A drone's motor is screwed onto a deck moulded in glass-filled nylon, PA6-GF30, and the nylon would creep under the screws. I need a part for each screw hole that keeps the joint tight.

Take the deck's underside as zero. The deck is 4 mm thick with a 5.0 mm hole, and the motor's flat aluminium foot lies on top at +4 mm. An M3 button-head screw, head 5.7 mm across, comes from below into the foot. Assume 1.5 kN of screw tension. Flight adds up to 25 N per screw, pulling the motor upward off the deck. The nearest opening in the deck begins 5.5 mm from the hole's axis. The part must stay in the deck while the motor is being fitted. Sixteen go into each aircraft, 3,200 a year.

The screw tension should run through metal, while the nylon bears only the flight load. That calls for a flanged bush, turned and parted from bar.

The shank is 5.06 mm in the 5.0 mm hole, so it presses in and stays. It narrows by 0.2 mm in diameter over the last 0.4 mm to start straight. It is 4.05 mm long in a 4 mm deck: it stands 0.05 mm proud and meets the foot first, while the flange, pressed home, still carries the flight load. With a 3.95 mm shank, the screw would have to squeeze the nylon by 0.05 mm before the bush met the motor foot. With 44 mm² of nylon under the flange, at about 6 GPa, that takes 0.05 / 4 × 6,000 × 44 = 3.3 kN, and the screw has 1.5 kN. The nylon would carry the tension and creep. A moulded deck can miss its 4 mm by a few hundredths, so it is measured at the holes on the first conditioned mouldings, and the shanks are turned 0.05 mm longer than that, within 0.02 mm.

The bore is 3.4 mm for M3. The narrowed tip has 9.5 mm², so 1.5 kN gives 158 MPa, well within 7075-T6. A flange 9 mm across and 1 mm thick supports the screw head and spreads 25 N over 44 mm² of nylon, or 0.6 MPa. It stays 1 mm clear of the nearest opening.

The model, in FreeCAD:

```python
"""Compression limiter. A flanged bush in the deck: the motor screw clamps metal to metal, and the nylon bears only the flight loads."""

import FreeCAD as App
import Part
from FreeCAD import Vector

M3_CLEAR = 3.4
LEAD_IN = 0.4
LIMITER_D, LIMITER_PRESS, LIMITER_L, LIMITER_FLANGE = 5, 0.06, 4.05, (9, 1)  # 0.05 proud of the deck, so the motor screws come tight on these


def turn(points):
    """Revolves (radius, z) points about z."""
    corners = [Vector(x, 0, z) for x, z in points]
    profile = Part.Face(Part.makePolygon(corners + corners[:1]))
    return profile.revolve(Vector(0, 0, 0), Vector(0, 0, 1), 360)


r, (flange_d, flange_t) = (LIMITER_D + LIMITER_PRESS) / 2, LIMITER_FLANGE
limiter = turn([(M3_CLEAR / 2, -flange_t), (flange_d / 2, -flange_t), (flange_d / 2, 0), (r, 0), (r, LIMITER_L - LEAD_IN), (r - 0.1, LIMITER_L), (M3_CLEAR / 2, LIMITER_L)])

result = limiter
Part.show(result)
```
